This is the rear part of an amphibious vehicle's cargo floor; it also keeps waves out of the hull. The datum is the seam with the next board, on the vehicle's centreline. The floor ends 1,268 mm behind it, between walls 1,200 mm apart. Posts stand against both walls, reaching 60 mm inward: one pair from 115 to 165 mm, one from 1,228 mm to the end. Steel supports run along both sides, the seam and the rear end; a cross joist lies level with them at 644 mm. Their compressed seal, 4 mm thick, leaves the joist's middle bare. Nineteen M6 threads in the supports take the board's screws: 570 mm to each side at 70, 260, 560, 860 and 1,160 mm; on the centreline and 220 and 440 mm to each side at 21 mm; 110 and 480 mm to each side at 1,248 mm. A pallet of 850 kg may stand on it. An electrical disconnect, 970 mm back and 125 mm to the right, must be reachable through a bought round hatch with a 175 mm neck and a 210 x 5 mm rim. Two people lift the board out between rails 1,080 mm apart, with two bought flush pulls of 60 x 84 x 9 mm. Wet boots and mud; 60 a year.

Non-slip plywood gives grip, insulates and is light enough to lift. At 15 mm it takes the pallet: 8.3 kN over 1,200 mm, on spans of about 644 mm, bends an 800 mm wide strip, less 210 mm for the hatch, with some 16 MPa once the board has settled on the joist.

A router cuts outline, pockets and holes. The board is 1,196 mm wide, which leaves 2 mm at each wall. It still comes out between the rails, because tilted by 30 degrees it measures about 1,043 mm across. Notches clear the posts by at least 5 mm.

The hatch sits in a 176 mm hole with a 5 mm deep recess, so its rim is flush and no load catches it. Two pockets, 9 mm deep, take flush pulls. Nineteen 7 mm holes along sides, seam and end clamp the board evenly on its seal. The cut edges are sealed with paint against swelling.

The model, in FreeCAD:

```python
"""Hatch deck. The rear board.

x points to the vehicle's left, y to the rear, and z up from the ground. The seam with the next board lies at y = 360, and the board's top at z = 1129.
"""

import math
import FreeCAD as App
import Part
from FreeCAD import Vector

FRONT, REAR = -1, 1
ENDS = (FRONT, REAR)
DOWN = Vector(0, 0, -1)

WALL_X = 600
BOW_Y = 1628
DECK_Z = 1110
RIM_W = 40
BOARD_T = 15
DECK_GAP = 4
DECK_HATCH_HOLE = 176
DECK_HATCH_RIM = (210, 5)
PULL_X, PULL_Y, PULL_W, PULL_L, PULL_DEPTH = 300, 1480, 60, 84, 9
POST_W = 60
POST_T = 40
MID_POST_T = 50
MID_POST_Y = 500
POST_X, INNER_X = WALL_X - POST_W / 2, WALL_X - POST_W
JOIST_Y = 360
SEAM_ROW = 21


def outline(corners, z):
    """A closed outline through corners (u, v), or (u, v, radius) where it is rounded."""
    points, runs = [Vector(c[0], c[1], z) for c in corners], []
    for k, (p, corner) in enumerate(zip(points, corners)):
        if len(corner) > 2 and corner[2]:
            back = (points[k - 1] - p).normalize()
            on = (points[(k + 1) % len(points)] - p).normalize()
            half, r = back.getAngle(on) / 2, corner[2]
            reach = r / math.tan(half)
            middle = (back + on).normalize() * (r / math.sin(half) - r)
            runs.append((p + back * reach, p + middle, p + on * reach))
        else:
            runs.append((p,))
    edges = []
    for last, run in zip(runs[-1:] + runs[:-1], runs):
        if (last[-1] - run[0]).Length > 1e-6:
            edges.append(Part.LineSegment(last[-1], run[0]).toShape())
        if len(run) == 3:
            edges.append(Part.Arc(*run).toShape())
    return Part.Face(Part.Wire(edges))


def plate(corners, t, z):
    return outline(corners, z).extrude(Vector(0, 0, t))


def holes(spots, d, depth):
    return [Part.makeCylinder(d / 2, depth, spot, DOWN) for spot in spots]


def spread(first, last, count):
    return [first + (last - first) * (k / (count - 1)) for k in range(count)]


DECK_TOP = DECK_Z + DECK_GAP + BOARD_T
END_RAIL_Y = (430, 620, 920, 1220, 1520)
SEAM_ROWS = [[Vector(x, JOIST_Y + row * SEAM_ROW, DECK_TOP) for x in spread(-440, 440, 5)] for row in ENDS]  # of the middle board and of the end board
RIM_SCREWS = [Vector(x, BOW_Y - RIM_W / 2, DECK_TOP) for x in (-480, -110, 110, 480)]
PULL_PLACES = [(side * PULL_X, PULL_Y) for side in ENDS]
END_BOARD_SCREWS = [Vector(side * POST_X, y, DECK_TOP) for side in ENDS for y in END_RAIL_Y] + RIM_SCREWS + SEAM_ROWS[1]


def deck_corners():
    edge, inner, post = WALL_X - 2, INNER_X - 12, MID_POST_T / 2 + 5
    half = [(edge, JOIST_Y + 1), (edge, MID_POST_Y - post), (inner, MID_POST_Y - post, 7), (inner, MID_POST_Y + post, 7), (edge, MID_POST_Y + post),
            (edge, BOW_Y - POST_T - 6), (inner, BOW_Y - POST_T - 6, 7), (inner, BOW_Y)]
    return half + [(-c[0], *c[1:]) for c in half[::-1]]


def pull_corners(x, y):
    u, v = (PULL_W + 1) / 2, (PULL_L + 1) / 2
    return [(x + i * u, y + j * v, 10) for i, j in ((-1, -1), (1, -1), (1, 1), (-1, 1))]


def make_end_deck():
    board = plate(deck_corners(), -BOARD_T, DECK_TOP)
    pulls = [plate(pull_corners(x, y), -PULL_DEPTH, DECK_TOP) for x, y in PULL_PLACES]
    return board.cut(holes(END_BOARD_SCREWS, 7, 20) + pulls)


DISCONNECT_AT = (-125, 1330)
DECK_HATCH = Vector(*DISCONNECT_AT, DECK_TOP)

part = make_end_deck()
part = part.cut(Part.makeCylinder(DECK_HATCH_RIM[0] / 2 + 0.5, DECK_HATCH_RIM[1], DECK_HATCH, DOWN))
part = part.cut(Part.makeCylinder(DECK_HATCH_HOLE / 2, 20, DECK_HATCH, DOWN))

result = part
Part.show(result)
```
